An electrical cabinet at the end of a rail cart needs a door that keeps metal dust out. The cart has two such cabinets, and one cart is built a year.

Datum: the middle of the cabinet's front.

- The cabinet's rim is 446 × 316, of 2 mm sheet.
- A foam strip, 10 wide and 15 thick, sticks inside the door, and its middle meets the rim. It seals when squeezed by about a third.
- The surrounding frame is 500 wide inside; its top is 182 above the datum, and below it is open for 223.
- Two weld-on hinges sit at one side, 85 above and below the middle.
- A quarter-turn lock with a 22 mm threaded body goes through the door 120 below the middle.
- The door is opened by hand, for service only.

Dust is kept out by the foam, so the door has to press it evenly all round. A flat sheet would bow between lock and hinges. I fold up all four edges by 12 mm, which stiffens a sheet of only 1.5 mm.

The door is 460 × 330 and overlaps the rim by 7 mm on each side. Inside, 454 mm stays flat between the bends, which is just what the foam needs: 444 between the rim's middles, plus 10. With the folded edges level with the rim, 10.5 mm is left for the 15 mm foam, a squeeze of 30%.

It is laser-cut and folded from DC01. The corners are notched and stay open, since the seal lies inside them. One hole of 22.4 mm takes the lock.

The brief has the lock 120 below the middle, but there the door would not seal all round. Its folds hold the sheet against bowing, but hardly against twisting, and such a lock holds it only at the bottom. If the foam pushes back with just 0.07 N per mm of rim, the upper corner away from the hinges would spring out by about 5 mm, which is more than the 4.5 mm squeeze, and dust would get in. So I put the lock's hole at mid-height on the side away from the hinges, 185 mm from the door's middle. The push above the lock then balances the push below it, and the door isn't twisted.

What remains is bending. Each corner on the lock's side takes 0.07 × 444 / 2 = 16 N from the top or bottom edge, and 0.07 × 157 = 11 N along the side. The folded side, counted with 30 mm of sheet, has a second moment of area of about 570 mm⁴, and gives 157³ × (16 / 3 + 11 / 8) / (210,000 × 570) = 0.2 mm. The sheet between lock and fold gives about 0.5 mm more. That leaves 3.8 mm of the squeeze, and foam that pushes three times as hard would still leave 2.4 mm.

I ask the cabinet's designer to move the keeper to mid-height inside that side of the rim, and to turn it and the lock by a quarter; the cam has 38 mm to the rim's outside, as it would at the bottom. The keeper stands 20 mm into the cabinet there and leaves 422 mm free, so the mounting plate, 432 mm wide, has to be tilted in behind it.

The part in OpenSCAD (millimetres):

```openscad
// Cabinet door. The origin is the middle of its outer face, 12 in front of the cabinet's rim; y points up, and z into the cabinet.

$fn = 96;

DOOR_W = 460;
DOOR_H = 330;
DOOR_DEPTH = 12;
DOOR_T = 1.5;
LOCK_U = -185;  // at mid-height, away from the hinges, which are on the +x side
BUTTON_D = 22;
eps = 0.01;

// A rectangle standing on the x axis, with its two lower corners rounded.
module trough(width, depth, radius) {
    hull() {
        for (side = [-1, 1])
            translate([side * (width / 2 - radius), radius])
                circle(radius);
        translate([-width / 2, radius])
            square([width, depth - radius]);
    }
}

// Section of a plate with two sides folded up.
module folded(across, depth, thickness, radius) {
    difference() {
        trough(across, depth, radius + thickness);
        translate([0, thickness])
            trough(across - 2 * thickness, depth - thickness + eps, radius);
    }
}

// A sheet with four sides folded up, notched square at the corners.
module pan(width, height, depth, thickness, radius) {
    edge = radius + thickness;
    rotate([90, 0, 0])
        linear_extrude(height - 2 * edge, center = true)
            folded(width, depth, thickness, radius);
    rotate([90, 0, 90])
        linear_extrude(width - 2 * edge, center = true)
            folded(height, depth, thickness, radius);
}

difference() {
    pan(DOOR_W, DOOR_H, DOOR_DEPTH, DOOR_T, DOOR_T);
    translate([LOCK_U, 0, -eps])
        cylinder(d = BUTTON_D + 0.4, h = DOOR_T + 2 * eps);
}
```
